- Stops a small drone's battery cell from rattling in its tray.
- Datum: centre of the craft, on the frame's underside; x right, y to the rear.
- Above: a flat frame bar along x, 8 mm wide, centred on y = 0.
- Below: the cell, a soft foil pouch 17 mm wide with edges rounded to 1.8 mm, its top 0.7 mm under the bar.
- The tray's side walls stand 18 mm apart.
- The cell weighs 7 g. It slides in from the rear by hand at every change and must not catch or drag this part along.
- With age the pouch swells into the gap.
- Dry rooms; one a year.

The gap is 0.7 mm now and shrinks as the cell ages, so the filler must press lightly and keep yielding. Soft foam does both until it is down to about 0.3 mm; beyond that it stiffens fast and presses hard on the pouch. So a cell that has grown 0.4 mm thicker, or no longer slides freely, is retired. At 1 mm thick it is squeezed by 30 % when the cell is new.

Adhesive on the upper face only holds it to the bar, and the plain lower face lets the cell slide past. It is cut from sheet, which needs no tool for a single piece.

It measures 13 × 7 mm. The 7 mm leaves 0.5 mm of bar free at front and rear, so no foam overhangs where the cell arrives. The 13 mm stays on the pouch's flat top, which is 17 - 2 × 1.8 = 13.4 mm wide. The corners are rounded to 1 mm.

CAD program (build123d, mm):

```python
"""Cell pad, drawn unsqueezed; z = 0 is its plain lower face, and its upper face (z = 1) lies on the frame's underside."""

from build123d import *

CROSS_BAR_W = 8  # width of the frame bar above the pad
PAD_CORNER = 1
CELL_PAD = (13, CROSS_BAR_W - 1, 1)  # adhesive foam under the cross bar, squeezed by 30 %

with BuildPart() as pad:
    with BuildSketch():
        RectangleRounded(*CELL_PAD[:2], PAD_CORNER)
    extrude(amount=CELL_PAD[2])

result = pad.part
```
